Design the tread for the driven wheels of an indoor transport vehicle. It goes on an aluminium hub with a plain rim, 144 mm in diameter and 40 mm wide, which is centred on its gearbox by a 32 mm pilot bore; the axle runs 80 mm above the floor. Each wheel is pressed down with 325 to 505 N and passes up to 400 N of driving or braking force to dry concrete, at 1.2 m/s. The vehicle often turns on the spot, and a steel arm passes 2 mm from the wheel's inner face. 600 a year are needed, and worn ones get replaced by the owner's mechanics.

Grip and wear on concrete call for polyurethane, here TPU. It is moulded straight onto the primed hub, because a pressed-on ring could creep under braking. The owner's mechanics cannot mould a new one, so the spare is a hub with its tread already on. The bond has enough in hand: 400 N at the tread is 444 N at the rim, and the soft tread passes it on only near the floor. Over a patch just 10 mm long and 32 mm wide, the flat between the rounded edges, that is 444 / 320 = 1.4 MPa, where a sound bond on primed aluminium bears 5 MPa or more.

The axle height sets the outside at 160 mm, which leaves 8 mm of tread. In the mould the hub sits on its pilot bore, the same bore that centres it on the gearbox, so the tread runs true. The tyre is exactly as wide as the rim and keeps the 2 mm to the arm. Its edges are rounded to 4 mm, as sharp ones would tear when the wheel scrubs round on the spot. The tread is plain, since the floor is dry.

The part in build123d (millimetres):

```python
"""Tyre."""

from build123d import *

WHEEL_D, WHEEL_W, TRACK, TREAD = 160, 40, 360, 8
TYRE_EDGE = 4
ARM_Y = 146
GEARBOX_FACE = 46
UP = (Align.CENTER, Align.CENTER, Align.MIN)


def rod(d, z0, z1, places=((0, 0),), mode=Mode.ADD, plane=Plane.XY):
    with Locations(plane.offset(z0)):
        with Locations(*places):
            Cylinder(d / 2, z1 - z0, align=UP, mode=mode)


def bore(d, z0, z1, places=((0, 0),), plane=Plane.XY):
    rod(d, z0, z1, places, Mode.SUBTRACT, plane)


RIM_D = WHEEL_D - 2 * TREAD
RIM_IN = TRACK / 2 - WHEEL_W / 2 - ARM_Y - GEARBOX_FACE  # z = 0 is the face that seats on the gearbox
HUB_WEB = RIM_IN + WHEEL_W

with BuildPart() as tyre:
    rod(WHEEL_D, RIM_IN, HUB_WEB)
    fillet(tyre.edges().filter_by(GeomType.CIRCLE), TYRE_EDGE)
    bore(RIM_D, RIM_IN, HUB_WEB)

result = tyre.part
```
